A small aircraft's free-running wheels need a bearing between an aluminium hub and a fixed 6 mm steel axle. Take the wheel's mid-plane as datum. The hub's web reaches 3 mm each way and has a 9 mm bore; on both sides a 35 mm dish leaves room. On the leg's side the axle begins to bend 13 mm from the mid-plane, and on the other side it ends at 20 mm. A collar 8 mm wide has to fit on the straight axle at each end of the bearing. A landing puts 224 N on a wheel, which is up to 80 mm across; otherwise it only rolls slowly for short distances. Each aircraft has three wheels, so nine bearings a year.

Short, slow rolling doesn't call for ball bearings. A plain brass bush runs well on steel and is quickly turned, with seat, flange and bore in one chucking.

On the leg's side the 8 mm collar leaves only 5 mm, so the bush ends at 4.8 mm there. A 12 mm flange on that side stops it against the web. The far side has room to spare, and the bush runs on to 10 mm.

That makes it 14.8 mm long. With 0.1 mm of play on the axle, an 80 mm wheel wobbles by about 0.3 mm at the tread; a bush as short as the web would allow over twice that. The landing load presses with 224 / (6 x 14.8) = 2.5 MPa, which is low for brass. The 8.96 mm seat leaves a thin gap for retaining compound.

CAD program (FreeCAD, mm):

```python
"""Wheel bush. Bonded into the hub up to its flange; it runs on the axle between two collars."""

import FreeCAD as App
import Part
from FreeCAD import Vector

EDGE = 0.4  # the chamfer on machined edges
LEG_BORE = 6.1
RIM_WEB = 6
BUSH_D, BUSH_PLAY, BUSH_FLANGE, BUSH_ENDS = 9, 0.04, 12, (-4.8, 10)


def turned(profile):
    """A solid of revolution about z from (radius, z) corners."""
    points = [Vector(r, 0, z) for r, z in profile]
    face = Part.Face(Part.makePolygon(points + points[:1]))
    return face.revolve(Vector(0, 0, 0), Vector(0, 0, 1), 360)


bore, seat, (inner, outer), web = LEG_BORE / 2, (BUSH_D - BUSH_PLAY) / 2, BUSH_ENDS, RIM_WEB / 2

result = turned([(bore, inner), (BUSH_FLANGE / 2, inner), (BUSH_FLANGE / 2, -web), (seat, -web), (seat, outer - EDGE), (seat - EDGE, outer), (bore, outer)])
Part.show(result)
```
